The left thigh of a toy robot is a white shell in two halves, closed round a dark leg frame. Yours is the inner half, at negative x; the seam is x = 0. Take the hip axis as origin, with y backward.

The frame's stem is 18 deep (y ±9) and reaches x -9.7. At z -53 it ends in a knee barrel 22 across. The frame's hip block ends at z -12.3. At y 0, z -28.5 the stem has a hole right through, 7.9 mm in its inner wall and 5.4 in its outer. Beyond the barrel lies the boot's knee disc, 19.5 across. The boot's cuff stands behind the knee, its top 1.5 below the knee axis and reaching 23 back; it swings up behind as the knee bends 22.5 degrees. Children grip the thigh with 15 N to pose the leg. 60,000 a year, please, and no rattle.

The frame carries the leg's loads, so this shell only has to look like a thigh and sit tight. It is injection moulded in white ABS with a 1.6 wall, 34 deep and up to 13.8 from the seam.

One 2.3 mm screw is enough, because the stem already has a hole. The screw's well passes through the frame's inner wall and ends 3 mm beyond the seam, where it meets the outer half's boss. That also hangs the thigh on the frame. Two ribs at z -38, 0.1 from the stem's front and back, stop it turning about the screw. With plain ribs the closed shell would have at least 0.1 mm of play each way on the frame and nothing to take it up, so it would rattle. Each rib therefore has a crush bead 0.2 proud on the edge that faces the stem, which pinches the stem by 0.1 a side at the seam. This half weighs only 4 g, so the beads' friction also keeps it from shaking up, down and sideways, where the fits stay free. The outer half's designer is asked for the same two beads.

The lower hem isn't level. It rises from z -52 in front to -47 behind, since the bent knee lifts the boot's cuff there; it leaves about 0.7 mm. Openings for stem and barrel clear them by 0.1 to 0.3, and the one for the knee disc, which widens outward, by about 0.5. The top ends 0.3 below the hip block. Half of a low raised oval decorates the front.

The model, in FreeCAD:

```python
"""Left thigh inner."""

import math
import FreeCAD as App
import Part
from FreeCAD import Vector

HIP_Z = 150
KNEE_Z = 97
THIGH = HIP_Z - KNEE_Z
WALL = 1.6
RIB = 1.2
DRAFT = 1
PLAY = 0.1                           # a side, between mouldings that locate each other
FAR = 40                             # bosses and ribs run this far, and end in the wall
STEM_HALF, STEM_DEPTH, KNEE_BARREL = 9.7, 9, 22
THIGH_ROWS = [(-56, -11, 17, 11.4, 3), (-52, -14, 17, 12.3, 3), (-47, -16.3, 17, 13.4, 3.3), (-42, -17, 17, 13.8, 3.6), (-16.5, -17, 17, 13.8, 3.6), (-12.6, -14, 14, 12, 4)]
THIGH_HEM = [(-20, -52.7), (20, -46.5)]
THIGH_BADGE = (2.8, -43, -24)        # half width, bottom, top
KNEE_DISC = 19.5
CRUSH_BEAD = (0.4, 0.2)              # on the ribs, to pinch the stem: radius, and how far it stands proud


def lean(length, angle=DRAFT):
    return abs(length) * math.tan(math.radians(angle))


def oblong(u0, u1, v0, v1):
    return [(u0, v0), (u1, v0), (u1, v1), (u0, v1)]


def outline(corners, h, inset=0):
    """A closed wire at x = h through corners (y, z), anticlockwise, drawn in by inset."""
    points, ends = [Vector(u, v, 0) for u, v in corners], []
    for k, p in enumerate(points):
        a = (p - points[k - 1]).normalize()
        b = (points[(k + 1) % len(points)] - p).normalize()
        q = p + Vector(-a.y - b.y, a.x + b.x, 0) * (inset / (1 + a.dot(b)))
        ends.append(Vector(h, q.x, q.y))
    return Part.makePolygon(ends + ends[:1])


def prism(corners, h0, h1, draft=DRAFT):
    """An outline drawn from h0 to h1; it narrows by draft, or widens if that is negative."""
    inset = math.copysign(lean(h1 - h0, abs(draft)), draft)
    return Part.makeLoft([outline(corners, h0), outline(corners, h1, inset)], True, True)


def turned(u, v, profile):
    """A profile of (radius, h) revolved about a line along x."""
    points = [Vector(h, u, v - r) for r, h in profile]
    face = Part.Face(Part.makePolygon(points + points[:1]))
    return face.revolve(Vector(0, u, v), Vector(1, 0, 0), 360)


def post(u, v, d, h0, h1, draft=0.6):
    """A round boss or hole of diameter d at h0; it narrows toward h1 by draft, or widens if that is negative."""
    return turned(u, v, [(0, h0), (d / 2, h0), (d / 2 - lean(h1 - h0, draft), h1), (0, h1)])


def running(steps):
    """The running total of the steps, from 0."""
    run = [0]
    for step in steps:
        run.append(run[-1] + step)
    return run


def reached(values, x):
    """How many of the rising values x has reached."""
    return sum(1 for value in values if value <= x)


def faired(rows, count):
    """Rows at even steps, on curves that pass through the given ones and never overshoot them."""
    steps = [math.hypot(b[0] - a[0], max(abs(v - u) for u, v in zip(a[1:4], b[1:4]))) for a, b in zip(rows, rows[1:])]
    rates = [[(v - u) / h for u, v in zip(a, b)] for a, b, h in zip(rows, rows[1:], steps)]
    slopes = [rates[0], *([2 * p * q / (p + q) if p * q > 0 else 0 for p, q in zip(a, b)] for a, b in zip(rates, rates[1:])), rates[-1]]
    run, out = running(steps), []
    for i in range(count):
        s = i * run[-1] / (count - 1)
        k = min(reached(run, s), len(steps)) - 1
        t, h = (s - run[k]) / steps[k], steps[k]
        out.append([(1 + 2 * t) * (1 - t) ** 2 * a + t * (1 - t) ** 2 * h * p + t * t * (3 - 2 * t) * b + t * t * (t - 1) * h * q
                    for a, b, p, q in zip(rows[k], rows[k + 1], slopes[k], slopes[k + 1])])
    return out


def arch(half, high, n):
    """Thirteen points (across, height) at even steps over half a superellipse whose flanks have draft."""
    turns = [k * math.pi / 200 for k in range(201)]
    rise = [abs(math.sin(t)) ** (2 / n) if 0 < k < 200 else 0 for k, t in enumerate(turns)]
    fine = [Vector((half - lean(high * r, 1.5)) * math.copysign(abs(math.cos(t)) ** (2 / n), math.cos(t)), high * r, 0) for t, r in zip(turns, rise)]
    run = running([(b - a).Length for a, b in zip(fine, fine[1:])])
    points = [fine[0]]
    for k in range(1, 12):
        s = run[-1] * k / 12
        i = reached(run, s) - 1
        points.append(fine[i] + (fine[i + 1] - fine[i]) * ((s - run[i]) / (run[i + 1] - run[i])))
    return points + [fine[-1]], run[-1] / 12


def spline(points, first, last):
    """A cubic curve through points at parameters 0, 1, 2..., with these derivatives at its ends."""
    end = len(points) - 1
    shares, sums = [0], [first]
    for i in range(1, end):
        share = 1 / (4 - shares[-1])
        sums.append(((points[i + 1] - points[i - 1]) * 3 - sums[-1]) * share)
        shares.append(share)
    slopes = [last]
    for share, total in zip(reversed(shares), reversed(sums)):
        slopes = [total - slopes[0] * share] + slopes
    poles = [points[0], points[0] + first * (1 / 3)]
    for i in range(1, end):
        poles.append(points[i] * 2 - points[i + 1] + (slopes[i] * 2 + slopes[i + 1]) * (1 / 3))
    poles += [points[-1] - last * (1 / 3), points[-1]]
    curve = Part.BSplineCurve()
    curve.buildFromPolesMultsKnots(poles, [4] + [1] * (end - 1) + [4], [float(k) for k in range(end + 1)], False, 3)
    return curve.toShape()


def rounded(at, half, high, n):
    """A closed section, one curve and a line; at(across, height) places its points."""
    flat, step = arch(half, high, n)
    points = [at(p.x, p.y) for p in flat]
    first, last = [(at(-lean(1, 1.5), way) - at(0, 0)) * step for way in (1, -1)]
    return Part.Wire([spline(points, first, last), Part.LineSegment(points[-1], points[0]).toShape()])


def skin(rows, inset=0, count=22):
    """Half a sculpted body, lofted up through rows, on the -x side of its parting plane and inset under the surface.
    It reaches a little past the parting, and its two flat ends have draft."""
    fine, past = faired(rows, 200), 0.2 + 0.3 * inset
    levels = [r[0] for r in fine]

    def row(z):
        k = min(max(reached(levels, z), 1), len(fine) - 1)
        t = min(max((z - levels[k - 1]) / (levels[k] - levels[k - 1]), 0), 1)
        return [a + (b - a) * t for a, b in zip(fine[k - 1], fine[k])]

    sections, low, top = [], levels[0], levels[-1]
    for level, *_ in faired(rows, count):
        share = (level - low) / (top - low)
        z = level + inset * (1 - 2 * share)
        angles = [math.radians(a) for a in range(0, 181, 6)]
        ball = [(row(z + inset * math.sin(a)), inset * math.cos(a)) for a in angles] if False else [(row(z + inset * math.cos(a)), inset * math.sin(a)) for a in angles]
        u0, u1, high = -min(-r[1] - d for r, d in ball), min(r[2] - d for r, d in ball), min(r[3] - d for r, d in ball)
        tip = lean(1) * (1 - 2 * share)
        base = Vector(past, (u0 + u1) / 2, z - tip * past)

        def at(u, h):
            return base + Vector(-h, u, tip * h)

        sections.append(rounded(at, (u1 - u0) / 2, high + past, row(z)[4]))
    return Part.makeLoft(sections, True, False, False, 8)


def badge_outline(y, inset=0):
    half, bottom, top = THIGH_BADGE
    r, low, high = half - inset, bottom + half, top - half
    return Part.Wire([
        Part.Arc(Vector(-r, y, low), Vector(0, y, low - r), Vector(r, y, low)).toShape(),
        Part.LineSegment(Vector(r, y, low), Vector(r, y, high)).toShape(),
        Part.Arc(Vector(r, y, high), Vector(0, y, high + r), Vector(-r, y, high)).toShape(),
        Part.LineSegment(Vector(-r, y, high), Vector(-r, y, low)).toShape(),
    ])


# A tapping screw along x, with its head on the -x side; boss and well meet at seat
SCREW_Z, SCREW_D, SEAT, SPIGOT = -28.5, 2.3, 2, 1
boss_d = round(2.1 * SCREW_D, 1)
well_d = round(2.1 * SCREW_D + 0.1, 1)


def well():
    """The tube that the screw is sunk in."""
    return post(0, SCREW_Z, well_d + 2 * RIB, SEAT + SPIGOT, SEAT - 15, -0.6)     # ends within the wall


def recess():
    """The room for head and shank, and the pilot that the boss's tip enters."""
    r, hole, head, pilot = well_d / 2, SCREW_D / 2 + 0.15, SEAT - WALL, boss_d / 2 + PLAY
    mouth, end = SEAT + SPIGOT + 0.3, SEAT - FAR - 10
    return turned(0, SCREW_Z, [(0, mouth), (pilot + 0.15, mouth), (pilot, SEAT), (hole, SEAT),
                               (hole, head), (r, head), (r + lean(FAR + 10, 0.6), end), (0, end)])


def thigh_notches():
    """Room for the leg frame's stem and barrel."""
    reach = -(STEM_HALF + PLAY)
    return [prism(oblong(-STEM_DEPTH - PLAY, STEM_DEPTH + PLAY, -15.5, -11), 1, reach),
            post(0, -THIGH, KNEE_BARREL + 0.5, 1, reach, DRAFT)]


def make_left_thigh_inner():
    front = THIGH_ROWS[3][1]
    hem = [(THIGH_HEM[0][0], -60), (THIGH_HEM[1][0], -60), THIGH_HEM[1], THIGH_HEM[0]]
    ribs = [prism(oblong(s * (STEM_DEPTH + PLAY + 5) - 5, s * (STEM_DEPTH + PLAY + 5) + 5, -38.6, -37.4), 0, -FAR, -0.6) for s in (1, -1)]
    r, proud = CRUSH_BEAD
    beads = [post(s * (STEM_DEPTH + PLAY - proud + r), -38, 2 * r, 0, -FAR, -0.6) for s in (1, -1)]

    badge = Part.makeLoft([badge_outline(front + 1), badge_outline(front - 0.6, lean(1.6, 10))], True, True)
    part = skin(THIGH_ROWS, 0, 28).fuse(badge)

    # hollow it around the ribs, and trim it at the parting; the well reaches across
    part = part.cut(skin(THIGH_ROWS, WALL, 28).cut(ribs + beads))
    part = part.cut(Part.makeBox(200, 400, 400, Vector(0, -200, -200))).removeSplitter()
    part = part.fuse(well())

    part = part.cut([prism(hem, -2 * -1, -16, -DRAFT), *thigh_notches()])
    part = part.cut([post(0, -THIGH, KNEE_DISC + 0.6, -5, -16, -DRAFT), recess()])
    return part.removeSplitter()


result = make_left_thigh_inner()
Part.show(result)
```
